A racing boat's 2 mm plastic deck has a long hatch opening and needs a stiffener bonded beneath it. Positions are ahead of the transom.

- Follows the deck's underside from 6.3 to 840 mm. Half breadth of the hull: 119 mm at the transom, 122 at 230, 85 at 700.
- Deck opening: 444 × 112 mm, from 40 to 484. The ledge round it hangs 2.05 mm below the general underside.
- A hatch rim 443 × 111 mm stands in the opening and must stay free.
- Must also locate the deck sideways in the hull, whose wall is 3 mm and whose sides, leaning out 7 degrees toward the top, are 14 mm high at the transom and 21 at 460.
- Clears three nuts inside those sides, 11.6 mm across corners and centred 8 mm below the hull's edge: port at 150 and 304, starboard at 238.
- Wave slap from above; damp, but shaded.
- 300 needed yearly.

The stiffener has to add depth rather than weight, so it is a thin moulding that closes against the deck into box sections. It is formed from 1.2 mm ABS; in the shade it needs no weather-resistant grade, and it bonds well.

A hat-shaped girder runs along each side of the opening, between 0.53 and 0.71 of the half breadth, just outboard of the hatch ledge. It is 10 mm deep at the widest frame and shallower toward the bow. Its walls slope 15 degrees for release. Between the girders the sheet sinks 2.05 mm to pass under the ledge.

The outer edges turn down into a skirt that laps 0.6 of the hull's side, with 0.25 mm left for adhesive at its lower edge. The hull's side leans out 7 degrees and the skirt leans in 2, so the gap widens upward to as much as 2.2 mm at the hull's edge; the adhesive must be a grade that fills this wedge. This centres the deck and backs the seam. Notches 15.9 mm wide leave about 2 mm each side of the nuts. Above a nut with a corner upward they leave only 0.2 mm, so each nut is set with a flat upward, which leaves about 0.8 mm. The opening is 445 × 113 mm, 1 mm clear of the hatch rim all round.

The model, in CadQuery:

```python
"""Inner deck. x runs aft from the transom, so places ahead of it are negative; y runs to starboard and z up from the keel."""

import math
import cadquery as cq

LENGTH = 890
HULL_WALL, WALL = 3, 2
HALF_BEAM, BEAM_X, TRANSOM_HALF, BOW_FULLNESS, BOW_BLUNT = 122, -230, 119, 3.45, 6
SHEER = (63, (-700, 88), 82.5)
TOPSIDE = (14, (-460, 21), 2.5)  # from the sheer down to the chine
FLARE = 7
FOREFOOT_X, STEM_Z, FOREFOOT_POWER = -350, 78.5, 2.3
CHINE_FLAT, STRAKES, STRAKE_W, STRAKE_H = 0.06, (0.42, 0.72), 0.06, 2.2  # all but the height are shares of the chine's breadth
LIP, LIP_DRAFT = 1.5, 2
GUTTER_AT, RIDGE_AT = 0.65, 0.85  # shares of the half beam
CROWN = (9.5, (-600, 13.5), 13)
GUTTER = (5.5, (-400, 4.5), 5)
RIDGE = (12.5, (-400, 8.5), 9)
BEVEL = 25  # the deck's slope down to the transom
HATCH_X0 = -490
HATCH_X1 = -34
HATCH_HALF = 62
HATCH_R = 10
LEDGE, RECESS = 6, 2.05
INNER_T, GLUE, INNER_X = 1.2, 0.25, -840  # ahead of the inner deck the bow is filled with resin
GIRDER_AT, GIRDER_H, GIRDER_R, GIRDER_DRAFT, CROWN_RAMP = (0.53, 0.71), 10, 3, 15, (-600, -500)  # a hat girder each side of the opening, in shares of the half beam
SKIRT, NOTCH = 0.6, (15.875, 2)  # the share of the topside that the skirt laps; its notches round the side fittings, to so far under the sheer
RIM_PLAY = 0.5
DOUBLER_T = 3
BOND = 0.05
TRANSOM_IN = -(HULL_WALL + BOND + DOUBLER_T)  # the forward face of the plate bonded inside the transom
OUTLET_X = (-150, -304)
OUTLET_DROP = 8.5  # on the outer skin; the side leans, so the nuts inside sit 0.5 higher
AERIAL_X = -238
sin, cos, tan = (lambda angle, f=f: f(math.radians(angle)) for f in (math.sin, math.cos, math.tan))


def fair(x, aft, peak, bow, power=2):
    """A line of the boat: two parabolas that meet level at the peak."""
    at, top = peak
    if x > at:
        return top + (aft - top) * (1 - x / at) ** 2
    return top + (bow - top) * ((at - x) / (LENGTH + at)) ** power


def sheer_z(x):
    return fair(x, *SHEER)


def half_beam(x):
    if x > BEAM_X:
        return fair(x, TRANSOM_HALF, (BEAM_X, HALF_BEAM), 0)
    pointed, nose = (1 - ((BEAM_X - at) / (LENGTH + BOW_BLUNT + BEAM_X)) ** BOW_FULLNESS for at in (x, -LENGTH - 0.5))
    return HALF_BEAM * math.sqrt(max(pointed**2 - nose**2, 0) / (1 - nose**2))


def keel_z(x):
    return STEM_Z * (max(FOREFOOT_X - x, 0) / (LENGTH + FOREFOOT_X)) ** FOREFOOT_POWER


def stations(aft, fore, count=26):
    """Frames from aft to fore, closer together toward the bow."""
    return [aft + (fore - aft) * sin(90 * k / count) for k in range(count + 1)]


def hull_points(x):
    """Keel, strakes, chine flat, chine and sheer of the outer skin, to starboard."""
    drop = fair(x, *TOPSIDE, 2.4)
    side, top = half_beam(x), sheer_z(x)
    chine, low = side - drop * tan(FLARE), top - drop
    fade = (chine / HALF_BEAM) ** 2  # strakes and flat run out toward the bow
    edge = chine * (1 - CHINE_FLAT)
    rise = (low - keel_z(x)) / (chine - (chine - edge) * fade)
    bottom = lambda y, proud=0: cq.Vector(x, y, keel_z(x) + rise * y - proud)
    points = [bottom(0)]
    for share in STRAKES:
        y, w = chine * share, chine * STRAKE_W
        points += [bottom(y - w), bottom(y, STRAKE_H * fade), bottom(y + w / 3)]
    return [*points, bottom(edge), cq.Vector(x, chine, low), cq.Vector(x, side, top)]


def hull_section(x, wall=0.0, above=0.0):
    """The starboard half of a frame as (y, z), moved in by wall and carried on above the sheer."""
    here, aft, fore = hull_points(x), hull_points(x + 0.1), hull_points(x - 0.1)
    lines = []
    for k in range(len(here) - 1):
        across = (here[k + 1] - here[k]).normalized()
        normal = (aft[k] + aft[k + 1] - fore[k] - fore[k + 1]).cross(across).normalized()
        inward = cq.Vector(0, -across.z, across.y)
        lines.append((here[k] + inward * (wall / normal.dot(inward)), across))
    meet = lambda p, u, q, v: p + u * ((q - p).cross(v).x / u.cross(v).x)
    keel, chine = meet(*lines[0], cq.Vector(x, 0, 0), cq.Vector(0, 0, 1)), meet(*lines[-2], *lines[-1])
    top = meet(*lines[-1], cq.Vector(x, 0, sheer_z(x) + above), cq.Vector(0, 1, 0))
    if chine.y > HALF_BEAM / 3:
        between = [meet(*a, *b) for a, b in zip(lines[:-2], lines[1:-1])]
    else:
        between = [p + (keel - here[0]) * (1 - p.y / here[-2].y) + (chine - here[-2]) * (p.y / here[-2].y) for p in here[1:-2]]
    return [(p.y, p.z) for p in (keel, *between, chine, top)]


def deck_z(x, y):
    """The deck's skin: a crowned centre, a gutter, and a rounded ridge that falls to the lip."""
    v, taper = abs(y) / half_beam(x), (half_beam(x) / HALF_BEAM) ** 0.7 * min(1, 0.4 + half_beam(x) / 60)
    crown, gutter, ridge = (fair(x, *line) * taper for line in (CROWN, GUTTER, RIDGE))
    if v <= GUTTER_AT:
        return sheer_z(x) + LIP + crown - (crown - gutter) * (v / GUTTER_AT) ** fair(x, 2, (-600, 3.5), 2.5)
    bend = lambda u: math.hypot(u - RIDGE_AT, fair(x, 0.03, (-500, 0.08), 0.1))
    tent = lambda u: (bend(GUTTER_AT) * (1 - u) + bend(1) * (u - GUTTER_AT)) / (1 - GUTTER_AT) - bend(u)
    chord = lambda u: gutter * (1 - u) / (1 - GUTTER_AT)
    return sheer_z(x) + LIP + chord(v) + (ridge - chord(RIDGE_AT)) * tent(v) / tent(RIDGE_AT)


def under(skin, x, y, wall):
    """The height that lies wall under a skin, measured square to it."""
    steep = min(math.hypot(1, (skin(x + 0.1, y) - skin(x - 0.1, y)) / 0.2), 1.2)
    return min(skin(x, y + wall * sin(angle)) - wall * steep * cos(angle) for angle in range(-60, 61, 5)) if wall else skin(x, y)


def curve(points):
    return cq.Edge.makeSpline(points, parameters=list(range(len(points))))


def closed(edges, *corners):
    """A frame from its curved top and the corners under it."""
    ends = [edges[-1].endPoint(), *corners, edges[0].startPoint()]
    return cq.Wire.assembleEdges([*edges, *(cq.Edge.makeLine(a, b) for a, b in zip(ends, ends[1:]))])


def ceiling(x, y, wall):
    return under(deck_z, x, y, wall * (1 + 0.06 * max(0, 1 - half_beam(x) / 60)))  # the sheet stays thicker in the bow


DECK_BEVEL = cq.Plane(origin=(0, 0, SHEER[0] + LIP), xDir=(cos(BEVEL), 0, -sin(BEVEL)), normal=(sin(BEVEL), 0, cos(BEVEL)))


def hatch_prism(grow):
    return (
        cq.Workplane("XY", origin=((HATCH_X0 + HATCH_X1) / 2, 0, 50))
        .rect(HATCH_X1 - HATCH_X0 + 2 * grow, 2 * (HATCH_HALF + grow))
        .extrude(90)
        .edges("|Z")
        .fillet(HATCH_R + grow)
    )


def skirt_z(x):
    return sheer_z(x) - SKIRT * fair(x, *TOPSIDE, 2.4)


def skirt_y(x, wall=0.0):
    """The skirt's edge lies against the topside; the wedge over it is filled with the adhesive."""
    return hull_section(x, HULL_WALL + GLUE + wall, skirt_z(x) - sheer_z(x))[-1][0]


def inner_runs(x, wall=0.0):
    """Crown, girder's floor and wing of the inner deck to starboard, as runs of (y, z) on its upper face, or wall under it. The crown sinks to pass under the hatch's ledge."""
    beam, deep, mitre = half_beam(x), WALL + GLUE + wall, wall * tan(45 - GIRDER_DRAFT / 2)
    sunk = RECESS * sin(90 * min(max((x - CROWN_RAMP[0]) / (CROWN_RAMP[1] - CROWN_RAMP[0]), 0), 1)) ** 2
    near, far, side = GIRDER_AT[0] * beam - mitre, GIRDER_AT[1] * beam + mitre, skirt_y(x, wall) - (sheer_z(x) + LIP - skirt_z(x)) * tan(LIP_DRAFT)
    crown = [(y, ceiling(x, y, deep) - sunk) for y in (near * k / 5 for k in range(6))]
    wing = [(y, ceiling(x, y, deep)) for y in (far + (side - far) * k / 8 for k in range(9))]
    floor = ceiling(x, GUTTER_AT * beam, WALL + GLUE) - GIRDER_H * (beam / HALF_BEAM) ** 1.5 - wall
    return crown, [(y + way * (z - floor) * tan(GIRDER_DRAFT), floor) for way, (y, z) in ((1, crown[-1]), (-1, wing[0]))], wing


def trough(points, reach):
    """Edges through the points, each corner rounded from reach before it to reach after it."""
    edges, at = [], points[0]
    for corner, after in zip(points[1:], points[2:]):
        coming, going = (corner - at).normalized(), (after - corner).normalized()
        edges += [
            cq.Edge.makeLine(at, corner - coming * reach),
            cq.Edge.makeTangentArc(corner - coming * reach, coming, corner + going * reach),
        ]
        at = corner + going * reach
    return [*edges, cq.Edge.makeLine(at, points[-1])]


def inner_frame(x, wall, below):
    crown, girder, wing = inner_runs(x, wall)
    port, starboard = (lambda run, side=side: [cq.Vector(x, side * y, z) for y, z in run[::side]] for side in (-1, 1))
    walls, reach = [crown[-1], *girder, wing[0]], (GIRDER_R * half_beam(x) / HALF_BEAM + wall) * tan(45 - GIRDER_DRAFT / 2)
    tops = [curve(port(wing)), *trough(port(walls), reach), curve(port(crown[1:]) + starboard(crown)), *trough(starboard(walls), reach), curve(starboard(wing))]
    foot = skirt_y(x, wall) + below * tan(LIP_DRAFT)
    return closed(tops, *(cq.Vector(x, y, skirt_z(x) - below) for y in (foot, -foot)))


INNER_ENDS = (TRANSOM_IN - GLUE, INNER_X)


def inner_body(wall=0.0, below=0.0):
    """The inner deck as a solid down to its skirt's edge, or with wall the room under it; with below it runs on past that edge and past both ends."""
    body = cq.Solid.makeLoft([inner_frame(x, wall, below) for x in stations(INNER_ENDS[0] + below, INNER_ENDS[1] - below, 32)])
    over = cq.Workplane(DECK_BEVEL).workplane(offset=-WALL - GLUE - wall).rect(400, 400).extrude(100)
    return cq.Workplane(obj=body).cut(over)


def topside(x, side):
    """A place under the sheer to starboard (1) or to port (-1), as (x, y)."""
    return x, side * (half_beam(x) - OUTLET_DROP * tan(FLARE))


SIDE_HOLES = [*(topside(x, -1) for x in OUTLET_X), topside(AERIAL_X, 1)]

notches = (
    cq.Workplane("XY")
    .pushPoints([(x, y, sheer_z(x) - NOTCH[1] - NOTCH[0]) for x, y in SIDE_HOLES])
    .box(NOTCH[0], NOTCH[0], NOTCH[0], centered=(True, True, False))
)

result = (
    inner_body()
    .cut(inner_body(INNER_T, 3))
    .cut(hatch_prism(RIM_PLAY - LEDGE))
    .cut(notches)
)
```
